A small brushed motor lies in a drone's arm and turns an upright rotor shaft through a crown gear of acetal. This is the gear on the motor's shaft. Distances along the motor are from the rotor's axis, which the motor's axis crosses at right angles.

- Motor shaft: 1 mm, knurled to 1.04 mm over its tips between 5.4 and 8.4 mm.
- Crown gear: 45 teeth, module 0.3, pressure angle 20°, teeth from radius 6.4 to 7.2 mm. Tooth tips lie 1.15 mm below the motor's axis, and the web 1.85 mm.
- Ratio: 5:1.
- Passage for assembly: a 4 mm round hole on the motor's axis.
- Torque 1.1 mN m at most in flight, and 4.1 mN m for up to 0.2 s when a propeller is blocked; speed up to 42,500 rpm; no lubrication after assembly.
- Quantity: 400,000 a year.

A 5:1 ratio on 45 teeth leaves 9 teeth. So few would be undercut at 20°, so the profile is shifted outward by 0.4 of the module, which thickens the tooth at its root. The tip land shrinks to 0.09 mm, about as narrow as it should be.

The outside diameter is 3.52 mm. It passes the 4 mm hole and clears the crown's web by 0.09 mm. The root radius of 1.08 mm clears the crown's tips by 0.07 mm.

At the pitch radius of 1.35 mm the tooth force is only 1.1 / 1.35 = 0.8 N in flight, and 4.1 / 1.35 = 3.0 N while a propeller is blocked. At worst one tooth takes the blocked load at its tip, where it is 4.1 / 1.76 = 2.3 N. The tip stands 0.68 mm above a root 0.48 mm thick, loaded over 0.8 mm: 6 x 2.3 x 0.68 / (0.8 x 0.48²) = 51 MPa. Moist nylon yields at about 45 MPa, but a solid section gives way in bending only at 1.5 times that, 67 MPa, and dry nylon is stronger still. So moulded nylon will do. It also runs well against acetal. Cutting teeth one gear at a time makes no sense at 400,000 a year.

The gear is 3 mm long although the crown's face is 0.8 mm wide. The rest is grip on the shaft: the 0.95 mm bore is pressed over the knurl, with 0.6 mm of nylon round it.

The model, in build123d:

```python
"""Pinion."""

import math
from functools import cache
from build123d import *

FAR = 200  # reach of a cut that runs right through
MODULE = 0.3
PINION_TEETH = 9
PRESSURE_ANGLE = 20
SHIFT = 0.4
PINION_X, PINION_TIP, PINION_ROOT, PINION_BORE = (5.4, 8.4), 1.76, 1.08, 0.95


def disc(d, x=0, y=0):
    with BuildSketch() as sketch:
        with Locations((x, y)):
            Circle(d / 2)
    return sketch.face()


def pad(sketch, start, end, draft=0, along="Z", mode=Mode.ADD):
    """Extrudes a sketch between two places on an axis; with draft it narrows toward the end."""
    plane, sign = {"X": (Plane.YZ, 1), "Y": (Plane.XZ, -1), "Z": (Plane.XY, 1)}[along]
    solid = extrude(sketch, abs(end - start), taper=draft, mode=Mode.PRIVATE)
    if (end - start) * sign < 0:
        solid = solid.mirror(Plane.XY)
    add(plane.offset(start * sign) * solid, mode=mode)


def cut(sketch, start, end, draft=0, along="Z"):
    pad(sketch, start, end, draft, along, Mode.SUBTRACT)


def slope(degrees):
    return math.tan(math.radians(degrees))


PITCH_RADIUS = MODULE * PINION_TEETH / 2
BASE_RADIUS = PITCH_RADIUS * math.cos(math.radians(PRESSURE_ANGLE))


def tooth_half_angle(radius):
    """Half the angle that a pinion tooth fills at a radius, in radians."""
    involute = lambda angle: math.tan(angle) - angle
    at_pitch = (math.pi / 2 + 2 * SHIFT * slope(PRESSURE_ANGLE)) / PINION_TEETH
    return at_pitch + involute(math.radians(PRESSURE_ANGLE)) - involute(math.acos(min(BASE_RADIUS / radius, 1)))


@cache
def make_pinion():
    """z runs from the end at the motor, 8.4 mm from the rotor's axis, toward that axis. A gap between two teeth looks along -y, to the crown gear."""
    with BuildPart() as pinion:
        with BuildSketch():
            with BuildLine():
                radii = (BASE_RADIUS, (BASE_RADIUS + PINION_TIP) / 2 - 0.05, PINION_TIP)
                for tooth in range(PINION_TEETH):
                    middle = 360 * (tooth + 0.5) / PINION_TEETH - 90
                    at = lambda r, k, turn=0: Vector(r, 0).rotate(Axis.Z, middle + turn + k * math.degrees(tooth_half_angle(r)))
                    for k in (-1, 1):
                        Line(at(PINION_ROOT, k), at(BASE_RADIUS, k))
                        ThreePointArc(*[at(r, k) for r in radii])
                    Line(at(PINION_TIP, -1), at(PINION_TIP, 1))
                    Line(at(PINION_ROOT, 1), at(PINION_ROOT, -1, 360 / PINION_TEETH))
            make_face()
        extrude(amount=PINION_X[1] - PINION_X[0])
        cut(disc(PINION_BORE), -FAR, FAR)
    return pinion.part


result = make_pinion()
```
